A welding robot stands on a short welded column. This part closes the column and carries the robot's base.

- Below: a 254 mm square tube, centred, its lower end already closed. Four upright ribs, 12.7 mm thick, lie on the diagonals and reach 286 mm from the centre. All are welded to this part.
- Above: a base 343 mm square, with four 18 mm holes for M16 screws on a 284 mm square. Two 8 mm pins locate it at (−90, −156) and (90, 156) mm from the centre.
- Load: 160 kg, 2,200 N m tipping and 1,225 N m twist.
- The screws can't be reached from below. Air must escape from the tube.
- Indoors, with dust and spatter; people handle its edges.
- 200 a year.

The ribs run right under the four screws, where nuts would sit, so the plate itself takes the threads. I use S235, which welds readily, plasma cut from 19.05 mm plate. That gives an M16 screw up to 19 mm of thread, 1.2 diameters. Tipping pulls each of two screws with 2,200/0.284/2 = 3.9 kN, which is little for M16.

The plate is 420 mm square with 10 mm corners. Its corners lie 293 mm from the centre, so each rib ends 7 mm inside and leaves room for the weld.

Threads and the two 8 mm pin holes are made after welding, because the heat would move them. A 100 mm hole in the middle vents the tube. The outer edges are broken by 0.5 mm on both faces for the hands.

CAD program (CadQuery, mm):

```python
"""Pedestal top."""

import cadquery as cq

EDGE_BREAK = 0.5

PLATE_T = 19.05
TOP_SIZE, TOP_VENT = 420, 100
ANCHOR_PITCH, BASE_DOWELS = 284, [(-90, -156), (90, 156)]

top = (
    cq.Workplane("XY")
    .box(TOP_SIZE, TOP_SIZE, PLATE_T, centered=(True, True, False))
    .edges("|Z")
    .fillet(10)
    .faces("<Z or >Z")
    .edges()
    .chamfer(EDGE_BREAK)
)
top = (
    top.faces(">Z")
    .workplane(origin=(0, 0, PLATE_T))
    .hole(TOP_VENT)  # vents the column
    .rarray(ANCHOR_PITCH, ANCHOR_PITCH, 2, 2)
    .hole(16)
    .pushPoints(BASE_DOWELS)
    .hole(8)
)

result = top
```
